Design the piece that closes the rear end of a carrying handle on a crop-spraying drone and stands it on the frame. The handle is a 19.05 mm aluminium tube with a 1.2 mm wall. Its axis passes 17 mm above an upright M5 thread, 14 mm deep, in the frame's flat top, falls rearward at 12° and ends 13 mm past that thread; a 5.5 mm hole runs upright through the tube, right over the thread. Lifting the loaded aircraft can pull up here with 190 N. Hands and wash water touch it every day. Yearly need: 20,000.

The tube already has a hole over the frame's thread, so one M5 × 40 screw can run through foot and tube into the frame, and the lift goes straight into it. An upright column through the foot gives that screw a flat seat 30.6 mm up and stands on the frame below. The tube's socket cuts this column in two, so the screw's pull squeezes sleeve and tube: it is tightened only once the glue is hard, and to 2 N m, which clamps with up to 2 kN against a lift of 190 N.

Around the tube lies a sleeve of 24 mm outside diameter. Its socket is drilled to 19.5 mm, which leaves 0.225 mm all round for glue, and takes in 25 mm of tube, leaving a wall of 2.25 mm. Behind the tube's end the sleeve closes in a hollow taper with a 5 mm fin under it, so no cut edge meets a hand.

It is die-cast in A380. The die parts along the upright middle plane, which frees column, fin and taper; a slide along the tube's axis cores the socket.

The model, in build123d:

```python
"""Rear handle foot."""

from functools import cache
from math import atan2, cos, radians, sin, tan
from build123d import *

HANDLE_FALL = 12
CAST_DRAFT = 1.5
Y = Vector(0, 1, 0)
Z = Vector(0, 0, 1)
CUT = Mode.SUBTRACT
SIDE = Plane.XZ  # a sketch in (x, z)


def rectangle(x0, x1, y0, y1, r=0):
    return [(x0, y0, r), (x1, y0, r), (x1, y1, r), (x0, y1, r)]


def bends(corners):
    """For each corner (x, y) or (x, y, radius), counterclockwise: the point, its radius, the ways in and out, and the angle turned."""
    corners = [(*c, 0)[:3] for c in corners]
    if sum(a[0] * b[1] - b[0] * a[1] for a, b in zip(corners, corners[1:] + corners[:1])) < 0:
        corners.reverse()
    points = [Vector(x, y) for x, y, _ in corners]
    for k, point in enumerate(points):
        before, after = (point - points[k - 1]).normalized(), (points[(k + 1) % len(points)] - point).normalized()
        yield point, corners[k][2], before, after, atan2(before.cross(after).Z, before.dot(after))


def arcs(corners):
    """Start, middle and end of the arc at each corner, and the angle that it turns."""
    return [(p - a * (r * tan(abs(turn) / 2)), p + (b - a).normalized() * (r / cos(turn / 2) - r) if r else p, p + b * (r * tan(abs(turn) / 2)), turn)
            for p, r, a, b, turn in bends(corners)]


def outline(corners, on=Plane.XY):
    rounds = arcs(corners)
    with BuildSketch(on) as sketch:
        with BuildLine():
            for (start, middle, end, _), following in zip(rounds, rounds[1:] + rounds[:1]):
                if (end - start).length > 1e-5:
                    ThreePointArc(start, middle, end)
                if (following[0] - end).length > 1e-5:
                    Line(end, following[0])
        make_face()
    return sketch.sketch


def pad(corners, z0, z1, draft=0, on=Plane.XY, edge=0):
    """An outline at z0, extruded to z1; it narrows by the draft, and its far edge is rounded."""
    with BuildPart() as part:
        extrude(outline(corners), abs(z1 - z0), taper=draft)
        if edge:
            fillet(part.faces().sort_by(Axis.Z)[-1].edges(), edge)
    return on.offset(z0).location * (part.part if z1 > z0 else part.part.mirror(Plane.XY))


def slab(corners, half, draft=CAST_DRAFT, on=Plane.XY, edge=0):
    """A pad to both sides of the parting plane."""
    return [pad(corners, 0, side * half, draft, on, edge) for side in (1, -1)]


def spun(profile, on=Plane.XY):
    """A profile (radius, height) revolved about the plane's normal."""
    with BuildPart() as part:
        revolve(outline(profile, SIDE), Axis.Z)
    return on.location * part.part


def hole(at, along, d, depth, **more):
    """A drilled hole; depth is that of the full diameter."""
    return {"at": Vector(at), "along": Vector(along), "d": d, "depth": depth, **more}


def drilled(holes):
    """What the drills, taps and reamers take out."""
    tools = []
    for h in holes:
        r = h.get("ream", h["d"]) / 2
        thread = [(h["tap"] / 2, 0), (h["tap"] / 2, h["tap_depth"]), (r, h["tap_depth"])] if "tap" in h else [(r, 0)]
        mouth = [(h["countersink"] / 2, 0), (r, h["countersink"] / 2 - r)] if "countersink" in h else thread
        tools.append(spun([(0, 0), *mouth, (r, h["depth"]), (0, h["depth"] + 0.6 * r)], Plane(h["at"], z_dir=h["along"])))
    return tools


def gate(at, out, width, depth, pull=Z):
    """Where the melt comes in: the middle of the gate's trimmed face, the way out, its sizes and the mould's pull."""
    return Vector(at), out, (width, depth), pull


def gate_stub(at, out, size, pull):
    return pad(rectangle(-1.2, 0, -size[0] / 2, size[0] / 2), -size[1] / 2, size[1] / 2, on=Plane(at, x_dir=out, z_dir=pull))


def heading(angle, rise=0):
    return Vector(cos(radians(angle)) * cos(radians(rise)), sin(radians(angle)) * cos(radians(rise)), sin(radians(rise)))


REAR_WAY = heading(0, -HANDLE_FALL)
REAR_POINT = Vector(0, 0, 17)
REAR_SEAT = 13
HANDLE_SCREW_Z = 30.6
REAR_FOOT_HOLES = [hole(REAR_POINT - REAR_WAY * 12, REAR_WAY, 19.5, REAR_SEAT + 11.9), hole((0, 0, HANDLE_SCREW_Z), -Z, 5.5, HANDLE_SCREW_Z + 1)]
REAR_FOOT_GATE = gate(REAR_POINT + REAR_WAY * 47, REAR_WAY, 3, 2.5, Y)


@cache
def rear_foot_casting():
    on = Plane(REAR_POINT, z_dir=REAR_WAY)
    with BuildPart() as part:
        add(spun([(0, -12), (12, -12), (12, 17, 20), (3.5, 45), (0, 47)], on))
        add([spun([(0, 0), (7.5, 0), (6, HANDLE_SCREW_Z), (0, HANDLE_SCREW_Z)]) & half for half in slab(rectangle(-9, 9, 0, HANDLE_SCREW_Z), 9, 0.6, SIDE)])
        add(gate_stub(*REAR_FOOT_GATE))
        add(slab([(0, 0.1), (26, 0.1), (40, 7), (0, 12)], 2.5, 3, SIDE))
        add(spun([(0, -12), (9.4, -12), (8.75, REAR_SEAT - 0.4), (8, REAR_SEAT - 0.4), (7.8, 18), (2.5, 36), (0, 36)], on), mode=CUT)
    return part.part


with BuildPart() as part:
    add(rear_foot_casting())
    add(drilled(REAR_FOOT_HOLES), mode=CUT)

result = part.part
```
